- Bearing for the driven end of a pool robot's brush, where its shaft passes through the side panel.
- Shaft: acetal, 14.0 mm across at the panel's inner side, tapering by 0.5° a side toward the outside. 113 rpm, about 20 N sideways.
- Panel seat: 19.0 mm bore at the inner face, 8 mm deep, tapering by 0.5° a side, with two opposite notches for lugs 4 mm wide, 2 mm high and 2 mm proud.
- The brush's end flange stops 2.5 mm short of the panel's inner face and may drift outward.
- Runs in pool water with sand in it, never greased.
- Needed: 40,000 a year.

Water is the only lubricant here, so the material must run against acetal without grease and must not swell. HDPE does both, and it is cheap to replace when sand has worn it. The load is light: 20 N over 14 x 9.5 mm is 0.15 MPa.

The sleeve is 19.08 mm outside, a press fit of 0.08 mm, and two lugs stop it from turning if grit drags on it. It goes in from the inner face up to a flange 1.5 mm thick. That leaves 1 mm to the brush's flange, and if the brush drifts, plastic meets the bush and not the panel.

The bore tapers at the same 0.5° as the shaft, which also lets it leave its core pin. Clearance is therefore even, about 0.6 mm across before the bush is pressed in. The press fit closes the bore by up to about 0.08 mm, which leaves about 0.5 mm in the seat, so fine grit can still wash through.

The part in CadQuery (millimetres):

```python
"""Journal bush."""

from math import radians, tan
import cadquery as cq

SIDES = (-1, 1)  # the two lugs, toward -y and +y
JOURNAL_D, SLEEVE_D, SLEEVE_LONG, SLEEVE_FLANGE, LUG = 14, 19, 8, 1.5, (2, 4, 2)


def bush_lugs():
    """Two lugs beside a journal bush's flange."""
    out, wide, high = LUG
    return (
        cq.Workplane("XY")
        .pushPoints([(0, s * SLEEVE_D / 2) for s in SIDES])
        .rect(wide, 2 * out)
        .extrude(high, taper=3)
    )


play = 0.4
long = SLEEVE_LONG

r, bore, back, lean = SLEEVE_D / 2 + 0.04, (JOURNAL_D + play) / 2, -SLEEVE_FLANGE, tan(radians(0.5))
mouth = bore + (long - back) * lean

bush = (
    cq.Workplane("XZ")
    .polyline([
        (mouth + 0.35, back),
        (r + 2.5, back),
        (r + 2.5, 0),
        (r, 0),
        (r - long * lean, long - 0.6),
        (r - 0.5, long),
        (bore + 0.3, long),
        (bore, long - 0.3),
        (mouth, back + 0.4),
    ])
    .close()
    .revolve(360, (0, 0, 0), (0, 1, 0))
)
core = cq.Workplane("XY").circle(SLEEVE_D / 2 - 1).extrude(SLEEVE_LONG)

result = bush.union(bush_lugs().cut(core))
```
